The upper half of a vane motor's chamber closes onto a port plate. Datum: the plate's top face; up is positive.

- Plate: socket 49.5 mm across with its floor at −2. It has three M4 threads at 21.5 mm radius (30°, 150°, 270°) and a 3 mm dowel at 0° on that radius. A groove in the socket's floor holds an O-ring, 35.5 mm inside and 1 mm thick, which seals against this half's flat end.
- Chamber: 34 mm bore, continuing the plate's bore in line; ceiling at 16.5.
- A bearing, 16 mm outside and 4 wide, starts at 17 and takes 440 N. An 8 mm shaft passes out of the top, sealed.
- Two 5.35 mm divider studs enter the ceiling by 1.7 at (±4.3, −11.8), with 200 N sideways.
- A switch carrier, 50 mm across, sits at 23. Three lugs, 9.2 mm wide, reach down to 17.5 at 90°, 210° and 330°, each with an M4 screw at 21.5 mm radius.
- Air 1.0 MPa, proof 1.5 MPa. 1,500 a year.

Chamber and bearing must share one axis, so both are turned from 6061 bar in a single chucking. The outside stays round at 50 mm, to match the carrier.

A 49.47 mm spigot, 2 mm long, centres this half in the plate. The dowel only sets its angle, and its hole has 0.1 mm of play. The bore's mouth is square, so no air slips round the vane's lips there; the ceiling's corner slopes to match the seals.

Above the ceiling come the bearing seat, a step for a back-up ring and a 10.5 mm O-ring gland. The gland ends at 23.8, above the top face, so a 16 mm boss 2 mm high gives it cover.

Six pockets, 5.5 mm deep, are milled into the rim. Three sink the housing screws and three take the carrier's lugs. They stop 1.0 mm above the ceiling. Around the screws, 2.25 mm of wall remains to the bore. The outside is anodised.

CAD program (build123d, mm):

```python
"""Rear housing."""

import math
from build123d import *

M4 = (4, 0.7)
M4_CLEAR = 4.5
EDGE = 0.3
LEAD_IN = 0.5
PILOT_PLAY = 0.03
SCREW_POCKET_W, SCREW_POCKET_H = 8, 5.5
SPIGOT_D, SPIGOT_H = 49.5, 2  # the housing's pilot, which brings both halves of the bore into line
DOWEL_D = 3
DOWEL_L = 8
DOWEL_PLAY = 0.1
HOUSING_D, HOUSING_H, BOSS_D, BOSS_H = 50, 23, 16, 2
HOUSING_SCREW_R = 21.5
HOUSING_SCREW_ANGLES = (30, 150, 270)
LUG_POCKET_W, LUG_ANGLES = 9.5, (90, 210, 330)
HOUSING_DOWEL = (HOUSING_SCREW_R, 0)
CHAMBER_D = 34
CHAMBER_LOW = 21
CHAMBER_HIGH = 16.5
CORNER_W, CORNER_ANGLE = 0.9, 30  # the seals' lead-in; a chamfer at the joint would let air round them
CHAMBER_L = CHAMBER_LOW + CHAMBER_HIGH
SHAFT_BEARING_D, SHAFT_BEARING_W = 16, 4  # open 688, for 440 N each at 1 MPa
SEAT_D, SEAT_H = SHAFT_BEARING_D - 0.01, LEAD_IN + SHAFT_BEARING_W  # the middle of M7
SEAT_RELIEF_D, SEAT_RELIEF_H = 14.4, 0.8  # takes the back-up ring, and frees the inner ring
GLAND_D = 10.5
GLAND_H = 2
GLAND_AT = SEAT_H + SEAT_RELIEF_H
SHAFT_HOLE_D = 8.3
DIVIDER_AT = 11.8
STUD_D = 5.5
STUD_PITCH = 8.6
STUD_HOLE_H = 2
SPIGOT_R = (SPIGOT_D - PILOT_PLAY) / 2
HANGING = (Align.CENTER, Align.CENTER, Align.MAX)


def polar(r, angle):
    return r * math.cos(math.radians(angle)), r * math.sin(math.radians(angle))


def ring_of(r, angles):
    return [polar(r, a) for a in angles]


def underside(z):
    """The level plane that looks down; its second axis is -y."""
    return Plane((0, 0, z), (1, 0, 0), (0, 0, -1))


def section(points):
    """Half an axial section, as (radius, z), to be revolved about z."""
    with BuildSketch(Plane.XZ) as half:
        Polygon(*points, align=None)
    return half.sketch


def rim_pockets(z, width, places):
    """U-shaped pockets round the (x, y, azimuth) given, open toward that azimuth."""
    with BuildSketch(Plane.XY.offset(z)) as pockets:
        with Locations(*[Location((x, y, 0), azimuth) for x, y, azimuth in places]):
            Circle(width / 2)
            Rectangle(width, width, align=(Align.MIN, Align.CENTER))
    return pockets.sketch


def drill_depth(thread, depth):
    """The tap drill goes three pitches past the thread."""
    return depth + 3 * thread[1]


def tapped(thread, depth, blind=True, sink=EDGE):
    """A tapped hole at each current location."""
    d, pitch = thread
    CounterSinkHole(d / 2, d / 2 + sink, depth, 90)
    if blind:
        Hole((d - pitch) / 2, drill_depth(thread, depth))


HOUSING_SCREWS = ring_of(HOUSING_SCREW_R, HOUSING_SCREW_ANGLES)
HOUSING_POCKETS = [(*polar(HOUSING_SCREW_R, a), a) for a in HOUSING_SCREW_ANGLES]
LUG_HOLES = ring_of(HOUSING_SCREW_R, LUG_ANGLES)
LUGS = [(*polar(HOUSING_SCREW_R, a), a) for a in LUG_ANGLES]
STUDS = [(x, -DIVIDER_AT) for x in (-STUD_PITCH / 2, STUD_PITCH / 2)]
BASE_SCREW_THREAD = 10
HOUSING_WALL = [(SPIGOT_R - EDGE, -SPIGOT_H), (SPIGOT_R, EDGE - SPIGOT_H), (SPIGOT_R, 0), (HOUSING_D / 2, EDGE)]
HOUSING_BOSS = [
    (BOSS_D / 2 - EDGE, HOUSING_H + BOSS_H), (BOSS_D / 2, HOUSING_H + BOSS_H - EDGE), (BOSS_D / 2, HOUSING_H),
    (HOUSING_D / 2 - LEAD_IN, HOUSING_H), (HOUSING_D / 2, HOUSING_H - LEAD_IN),
]


def bore_line(inset):
    """The chamber's wall from floor to ceiling, with its two sloped corners, moved inward by inset."""
    slope = math.radians(CORNER_ANGLE)
    wall, end = CHAMBER_D / 2 - inset, CHAMBER_D / 2 - CORNER_W - inset * math.tan(math.pi / 4 - slope / 2)
    knee = inset + (wall - end) / math.tan(slope)
    return [(end, inset), (wall, knee), (wall, CHAMBER_L - knee), (end, CHAMBER_L - inset)]


def chamber_end(z, way):
    """The sloped corner that leads from the bore to a chamber's end face at z."""
    return [(r, z - way * height) for r, height in bore_line(0)[1::-1]]


def shaft_seat(z, way):
    """The bores for bearing, back-up ring and O-ring, from a chamber's end face at z."""
    r, gland = SEAT_D / 2, GLAND_D / 2
    steps = [
        (r + 0.2, 0), (r, LEAD_IN), (r, SEAT_H), (SEAT_RELIEF_D / 2, SEAT_H), (SEAT_RELIEF_D / 2, GLAND_AT),
        (gland + EDGE, GLAND_AT), (gland, GLAND_AT + LEAD_IN), (gland, GLAND_AT + GLAND_H), (SHAFT_HOLE_D / 2, GLAND_AT + GLAND_H),
    ]
    return [(radius, z + way * depth) for radius, depth in steps]


def stud_hole():
    """A flat-bottomed hole for a divider stud, with a chamfered mouth."""
    Hole(STUD_D / 2, STUD_HOLE_H)
    Cone(STUD_D / 2, STUD_D / 2 + EDGE, EDGE, align=HANGING, mode=Mode.SUBTRACT)


def dowel_socket():
    CounterSinkHole((DOWEL_D + DOWEL_PLAY) / 2, (DOWEL_D + DOWEL_PLAY) / 2 + EDGE, DOWEL_L / 2 + 1, 90)


top = HOUSING_H + BOSS_H
with BuildPart() as housing:
    chamber = [(CHAMBER_D / 2, -SPIGOT_H), *chamber_end(CHAMBER_HIGH, 1), *shaft_seat(CHAMBER_HIGH, 1), (SHAFT_HOLE_D / 2, top)]
    revolve(section([*HOUSING_WALL, *HOUSING_BOSS[::-1], *chamber[::-1]]), Axis.Z)
    extrude(rim_pockets(HOUSING_H, SCREW_POCKET_W, HOUSING_POCKETS), -SCREW_POCKET_H, mode=Mode.SUBTRACT)
    extrude(rim_pockets(HOUSING_H, LUG_POCKET_W, LUGS), -SCREW_POCKET_H, mode=Mode.SUBTRACT)
    with Locations(*HOUSING_SCREWS):
        Hole(M4_CLEAR / 2)
    with Locations(Plane.XY.offset(HOUSING_H - SCREW_POCKET_H)), Locations(*LUG_HOLES):
        tapped(M4, BASE_SCREW_THREAD, sink=LEAD_IN)
    with Locations(underside(-SPIGOT_H)), Locations(HOUSING_DOWEL):
        dowel_socket()
    with Locations(underside(CHAMBER_HIGH)), Locations(*[(x, -y) for x, y in STUDS]):
        stud_hole()

result = housing.part
```
